Stations on this motor shaft, in mm from its front end:

- 0 to 4.5: pressed-on pinion, 2.5 mm bore
- 8.5 to 9.6: press ring, 2.97 mm bore
- 9.6 to 12.6: ball bearing, 3 mm bore
- 37.7 to 48.4: plastic plate carrying winding and commutator, moulded on
- 49.7 to 52.7: second ball bearing, 3 mm bore
- 52.8 to 53.9: second press ring
- from 54.2: encoder hub, 2.97 mm bore, whose floor ends at 55.7 with a magnet lying on it

The front bearing is already bonded into the motor when the shaft slides into it from the rear. The second one, bonded into a cover, then slides over the shaft's rear end. The front press ring must pass over the pinion's seat. A fixed sleeve with a 4 mm bore surrounds the shaft behind the front bearing.

The shaft transmits 0.05 N m, reversing, at up to 8,000 rpm. The air is dry and carries some brush dust. 20,000 a year.

Because the bearings are already bonded in place, the shaft has to slide in them. I grind it to 2.99 mm h5, which leaves 0.01 mm in their 3 mm bores, while the 2.97 mm rings and hub still grip it.

The material is 420 stainless, turned from drawn rod, hardened and ground. Strength isn't the limit: 0.05 N m gives about 15 MPa of shear in the thinnest part.

That part is the pinion's seat, knurled to 2.55 mm, +0.04/0, over 4.5 mm. It is smaller than the journal, so bearing and press ring pass over it, and its shoulder stops the pinion.

The plate's seat is knurled to 3.2 mm over its first 4 mm, so that the moulded plastic can neither turn nor creep along. It stands between the bearings, where nothing has to slide past.

The shaft is 55.6 mm long and ends 0.1 mm below the hub's floor, so the magnet lies flat. Both ends have 0.3 mm chamfers.

The model, in build123d:

```python
"""Rotor shaft. z points to the rear, and z = 0 lies in the gearmotor's mounting face, 24.4 mm before the shaft's front end. The seats of pinion and commutator plate are knurled."""

from build123d import *

FLANGE_RIM = 5
BARREL_L = 26.5
ADAPTER_RIM = 2.5
LEAD_IN = 0.3
SPIGOT_L = 3.5
FACE_WIDTH, END_PLAY = 3.5, 0.1
WASHER_T = 0.2
PINION_BORE, PINION_PRESS, PINION_L = 2.5, 0.05, 4.5
SUN_L = WASHER_T + END_PLAY + FACE_WIDTH - 2 * END_PLAY
ADAPTER_AT = FLANGE_RIM + BARREL_L - SPIGOT_L
PINION_AT = ADAPTER_AT - SUN_L
MOTOR_L = 43.1
MOTOR_BEARING = (3, 7, 3, 4.3, 6)  # 683-2Z: bore, outside, width, inner ring, shield
SLEEVE_HEAD = 7.5
MAGNET_L = 20
JOURNAL_PLAY, PLATE_SEAT_D, PLATE_KNURL_L, ROTOR_PLAY = 0.01, 3.2, 4, 0.1  # the rotor shaft is ground under its bearings' bore, and slides in them
PRESS_RING_L = 1.1
PLATE_GAP = 0.6
ROTOR_SHAFT_D = MOTOR_BEARING[0] - JOURNAL_PLAY
MOTOR_AT = FLANGE_RIM + BARREL_L + ADAPTER_RIM
MOTOR_END_AT = MOTOR_AT + MOTOR_L
MAGNET_AT = MOTOR_AT + SLEEVE_HEAD
PLATE_AT = MAGNET_AT + MAGNET_L + PLATE_GAP
CUP_FLOOR = 1.5
HUB_GAP = 0.3
HUB_AT = MOTOR_END_AT + ROTOR_PLAY + PRESS_RING_L + HUB_GAP
ROTOR_END_AT = HUB_AT + CUP_FLOOR - ROTOR_PLAY
ON_FACE = (Align.CENTER, Align.CENTER, Align.MIN)


def rod(d, start, end, mode=Mode.ADD):
    """A round feature on z."""
    with Locations((0, 0, start)):
        Cylinder(d / 2, end - start, align=ON_FACE, mode=mode)


def rims(part, *places):
    """The circular edges about z at these (diameter, z)."""
    return [e for e in part.edges().filter_by(GeomType.CIRCLE) for d, z in places if abs(e.radius - d / 2) < 1e-4 and (e.arc_center - Vector(0, 0, z)).length < 1e-4]


with BuildPart() as shaft:
    rod(PINION_BORE + PINION_PRESS, PINION_AT, PINION_AT + PINION_L)
    rod(ROTOR_SHAFT_D, PINION_AT + PINION_L, ROTOR_END_AT)
    rod(PLATE_SEAT_D, PLATE_AT, PLATE_AT + PLATE_KNURL_L)
    chamfer(rims(shaft, (PINION_BORE + PINION_PRESS, PINION_AT), (ROTOR_SHAFT_D, ROTOR_END_AT)), LEAD_IN)

result = shaft.part
```
